This block stands on top of a servo motor and turns its upright leads toward a power connector that faces forward. Heights are from its foot, the rest from its upright axis.
- It sits over a round collar, 31.9 mm across and 10.8 high, with an O-ring; a countersunk M4 screw from the rear, at height 5, locks it.
- Four M4 screw heads, 7 mm across and 4.5 high, stand at the corners of a 32 mm square beside the collar.
- Connector MIL-C-5015 size 22: flange 41.3 mm square, on a 0.6 mm rubber gasket against a face 25 mm in front of the axis, centre at height 27; four M2.5 on a 31.75 mm square; rear barrel 31.75 mm, 11 long.
- Six leads, with slack to draw the connector out by 30 mm. One of them earths the connector: its ring lug sits on the collar's top, under an M4 screw 10.5 mm to the left of the axis, whose 7 mm head ends at height 16.1.
- The block itself must be earthed through the collar.
- Height up to 60 mm; IP65; 3,000 a year.

The inside is an elbow, which two straight cores can form: one from below and one from the front. So I cast the block in A356 in a gravity die, parted down its middle, and machine it from three sides.

The room is about 29 mm across under a 4 mm roof, which holds the leads' loops. The collar's bore is 32 mm and 11.3 mm deep. At the front a 32.2 mm port takes the connector's barrel, with blind M2.5 threads round it, so that water cannot follow the screws.

The body is 42 mm long and rises to 45.5 mm; the pad for the connector stands 4 mm further forward and rises to 48. The corners are cut back to clear the screw heads by 1 mm. That leaves about 2 mm of wall beside the collar's bore, the thinnest spot there.

Foot and bores stay free of paint, so the earth passes from the collar into the block.

The model, in CadQuery:

```python
"""Power block."""

import math
import cadquery as cq

DRAFT = 1
CLEARANCE_HOLE = {3: 3.4, 4: 4.5, 6: 6.6}
TAP_DRILL = {2.5: 2.05, 3: 2.5, 4: 3.3, 5: 4.2, 6: 5.0, 8: 6.8, 16: 14.5}
DRILL_POINT = 140
LEAD = 0.5  # lead-in chamfer
COUNTERSINK_D = 9.2
BLOCK_W = 42
BLOCK_H = 45.5
BLOCK_FRONT = 25
BLOCK_PAD_BACK = 18
BLOCK_DRAFT = 1.5
BASE_HOLES = 32
POCKET_X, POCKET_W, POCKET_H, POCKET_DEPTH, SCREW_RELIEF = 10, 7, 25, 5.5, 4.5
BASE_COLLAR_D = 32
BASE_COLLAR_L = 10.8
LOCK_Z = 5
BLOCK_ROOM_D, BLOCK_PASSAGE_D, BLOCK_ROOF_T, BLOCK_STOCK = 29, 26, 4, 1.6
BLOCK_PORT_D = 32.2
BLOCK_PORT_L = 12.5
BLOCK_PORT_WALL = 1.8
POWER_TAP = (2.5, 5.7, 6.4)
POWER_Z = 27
POWER_HOLES = 31.75


def lean(depth, angle=DRAFT):
    return depth * math.tan(math.radians(angle))


def turned(points):
    """A round piece from its corners (radius, z), revolved about Z."""
    return cq.Workplane("XZ").polyline(points).close().revolve(360, (0, 0, 0), (0, 1, 0))


def point_length(diameter):
    return diameter / 2 / math.tan(math.radians(DRILL_POINT / 2))


def tapped(thread, depth, drill_depth):
    """A blind tapped hole below z = 0, with the thread at its major diameter."""
    drill = TAP_DRILL[thread]
    return turned([
        (0, 0),
        (thread / 2, 0),
        (thread / 2, -depth),
        (drill / 2, -depth),
        (drill / 2, -drill_depth),
        (0, -drill_depth - point_length(drill)),
    ])


BLOCK_SEAT_L = BASE_COLLAR_L + 0.5


def power_plane(offset=0):
    return cq.Workplane("YZ", origin=(BLOCK_FRONT + offset, 0, POWER_Z))


def block_casting():
    """Parted at y = 0, with a core from below and one from the front."""
    half, pad_low, pad_top = BLOCK_W / 2, POWER_Z - BLOCK_W / 2, POWER_Z + BLOCK_W / 2
    front, foot = BLOCK_FRONT + BLOCK_STOCK, -BLOCK_STOCK
    relief = BASE_HOLES / 2 - SCREW_RELIEF

    body = (
        cq.Workplane("XZ")
        .moveTo(-half, foot)
        .lineTo(half, foot)
        .lineTo(half, BLOCK_H)
        .lineTo(-half + 2.5, BLOCK_H)
        .tangentArcPoint((-half, BLOCK_H - 2.5), relative=False)
        .close()
        .extrude(half - 0.4, both=True, taper=BLOCK_DRAFT)
    )
    pad = (
        cq.Workplane("XZ")
        .polyline([(BLOCK_PAD_BACK, pad_low), (front, pad_low), (front, pad_top), (BLOCK_PAD_BACK, pad_top)])
        .close()
        .extrude(half - 0.4, both=True, taper=BLOCK_DRAFT)
        .faces("<Y or >Y")
        .edges(">Z")
        .fillet(2.2)
    )
    casting = body.union(pad)

    slope = lean(half + 1 - relief, BLOCK_DRAFT)
    pocket = cq.Sketch().rect(POCKET_W, POCKET_H + 1 - foot).vertices().fillet(1)
    pocket_at = cq.Location((POCKET_X + POCKET_W / 2, (POCKET_H + foot - 1) / 2, 0))
    for y in (1, -1):
        for x, height in ((-1, BLOCK_H + 4), (1, pad_low + 1 - foot)):
            corner = (
                cq.Workplane("XY", origin=(0, 0, foot - 1))
                .polyline([
                    (x * (half + 1), y * relief),
                    (x * relief, y * relief),
                    (x * (relief - slope), y * (half + 1)),
                    (x * (half + 1), y * (half + 1)),
                ])
                .close()
                .extrude(height)
                .edges("|Z")
                .edges(cq.selectors.NearestToPointSelector((0, 0, 0)))
                .fillet(SCREW_RELIEF)
            )
            casting = casting.cut(corner)
        # pocket over a front screw
        casting = casting.cut(
            cq.Workplane("XZ", origin=(0, y * half, 0))
            .placeSketch(pocket.moved(pocket_at))
            .extrude(y * POCKET_DEPTH, taper=5)
        )

    # wall round the port, where it passes the pockets
    wall = power_plane().circle(BLOCK_PORT_D / 2 + BLOCK_PORT_WALL).extrude(POCKET_X - BLOCK_FRONT - 1)
    return casting.union(wall).cut(block_core_below()).cut(block_core_front())


def block_core_below():
    roof = BLOCK_H - BLOCK_ROOF_T
    radius = BLOCK_ROOM_D / 2 + 0.5
    return (
        turned([
            (0, -BLOCK_STOCK),
            (radius, -BLOCK_STOCK),
            (radius - lean(roof + BLOCK_STOCK, BLOCK_DRAFT), roof),
            (0, roof),
        ])
        .faces(">Z")
        .edges()
        .fillet(3)
    )


def block_core_front():
    return (
        power_plane(BLOCK_STOCK)
        .circle(BLOCK_PASSAGE_D / 2)
        .extrude(-BLOCK_FRONT - BLOCK_STOCK, taper=BLOCK_DRAFT)
    )


# machine the foot and the front face
block = block_casting().intersect(
    cq.Workplane("XY", origin=(BLOCK_FRONT - 100, 0, 0)).box(100, 100, 100, centered=(False, True, False))
)

# seat for the base collar
block = block.cut(
    turned([
        (0, 0),
        (BASE_COLLAR_D / 2 + LEAD, 0),
        (BASE_COLLAR_D / 2, LEAD),
        (BASE_COLLAR_D / 2, BLOCK_SEAT_L),
        (0, BLOCK_SEAT_L),
    ])
)

# power port with its lead-in and tapped holes
block = block.cut(power_plane().circle(BLOCK_PORT_D / 2).extrude(-BLOCK_PORT_L))
block = block.cut(
    cq.Workplane(
        obj=cq.Solid.makeCone(
            BLOCK_PORT_D / 2 + LEAD,
            BLOCK_PORT_D / 2,
            LEAD,
            pnt=cq.Vector(BLOCK_FRONT, 0, POWER_Z),
            dir=cq.Vector(-1, 0, 0),
        )
    )
)
power_tap = tapped(*POWER_TAP).val()
block = block.cut(
    power_plane()
    .rarray(POWER_HOLES, POWER_HOLES, 2, 2)
    .eachpoint(lambda loc: power_tap.moved(loc), useLocalCoordinates=True)
)

# lock screw at the back
lock_plane = cq.Plane(origin=(-BLOCK_W / 2, 0, LOCK_Z), xDir=(0, 0, 1), normal=(-1, 0, 0))
block = block.copyWorkplane(cq.Workplane(lock_plane)).cskHole(CLEARANCE_HOLE[4], COUNTERSINK_D, 90, depth=8)

result = block
```
